A robot's battery is put in from below and has to rest on something that also closes the belly. Datum: centre of the floor plate's underside, x right, y forward, depths downward, mm.
- Battery: 6.5 kg, 112 wide, from y −130 to 95, its base at depth 58.
- Floor plate: M4 threads at x ±42 and ±90, y ±144. Other screws end at x ±15, y −148, and must not be trapped.
- Axles: 17 thick, at y 0 and depth 30, moving ±10, passing out sideways on both sides.
- Axle carriers: x 80.5 to 105.5, y ±52, lowest face at depth 55 at the end of travel.
- Wheel hubs, with their screw heads, begin at x ±111.3.
- Nothing deeper than 70, for ground clearance.
- Dust and splashes from the floor; fitters remove it with hand tools.
- 300 a year.

The pan is a tray folded from 2 mm DC01 and powder coated. Its floor lies at depth 58 to 60, so the battery stands directly on it and the carriers keep 3 mm of air at their lowest.

The side walls reach 109 mm from the middle, outside the carriers and 2.3 mm short of the hubs' screw heads. The axles must cross them, so each wall has a slot 24 mm wide that is open at the top. The pan can then be lowered with the axles in place. The slot ends at depth 50, and the axle's lowest point is 48.5. The side walls stop 0.5 mm below the plate, so that only the end feet bear on it.

Those feet turn outward and take eight M4 screws in 5 mm holes. Cut-outs at x ±15 clear the other screws. They are in both feet, so the pan fits either way round.

CAD program (CadQuery, mm):

```python
"""Belly pan. Z = 0 is its underside, at depth 60, and Z points up; FLOOR_Z, PAN_Z and AXLE_Z are heights above the ground."""

import cadquery as cq

SHEET = 2
FLOOR_Z = 100
PAN_SIZE, PAN_Z, PAN_SCREW_XS, PAN_SCREW_Y = (218, 270), 40, (-90, -42, 42, 90), 144
GUARD_SCREW_X = 15
TYRE_D = 140
AXLE_Z = TYRE_D / 2
CLEAR = {3: 3.4, 4: 4.5, 5: 5.5, 6: 6.6}  # ISO 273 clearance holes, medium

PAN_SCREW_SPOTS = [(x, s * PAN_SCREW_Y) for x in PAN_SCREW_XS for s in (-1, 1)]

half_w, half_l, wall = PAN_SIZE[0] / 2 - 2 * SHEET, PAN_SIZE[1] / 2 - 2 * SHEET, FLOOR_Z - PAN_Z

pan = cq.Workplane("XY").box(2 * half_w, 2 * half_l, SHEET, centered=(True, True, False))

side = (
    cq.Workplane("XZ")
    .hLineTo(half_w)
    .tangentArcPoint((2 * SHEET, 2 * SHEET))
    .vLineTo(wall - 0.5)
    .hLine(-SHEET)
    .vLineTo(2 * SHEET)
    .tangentArcPoint((-SHEET, -SHEET))
    .hLineTo(0)
    .close()
    .extrude(half_l - 1, both=True)
)

end = (
    cq.Workplane("YZ")
    .hLineTo(half_l)
    .tangentArcPoint((2 * SHEET, 2 * SHEET))
    .vLineTo(wall - 2 * SHEET)
    .tangentArcPoint((SHEET, SHEET))
    .hLine(14)
    .vLine(SHEET)
    .hLine(-14)
    .tangentArcPoint((-2 * SHEET, -2 * SHEET))
    .vLineTo(2 * SHEET)
    .tangentArcPoint((-SHEET, -SHEET))
    .hLineTo(0)
    .close()
    .extrude(half_w - 1, both=True)
    .edges("|Z and >Y")
    .fillet(4)
)

pan = pan.union(side).union(side.mirror("YZ")).union(end).union(end.mirror("XZ"))

# the axle rides in this slot
axle_slot = (
    cq.Workplane("XY")
    .box(PAN_SIZE[0] + 2, 24, 80)
    .edges("|X")
    .fillet(8)
    .translate((0, 0, 2 * SHEET + AXLE_Z - PAN_Z + 16))
)
pan = pan.cut(axle_slot)

lip = cq.Workplane("XY", origin=(0, 0, wall - SHEET))
screw_holes = lip.pushPoints(PAN_SCREW_SPOTS).circle((CLEAR[4] + 0.5) / 2).extrude(SHEET)
# clear of the other screws that end at the plate, either way round
guard_slots = lip.rarray(2 * GUARD_SCREW_X, 2 * PAN_SCREW_Y + 14, 2, 2).slot2D(14, 7, 90).extrude(SHEET)

result = pan.cut(screw_holes).cut(guard_slots)
```
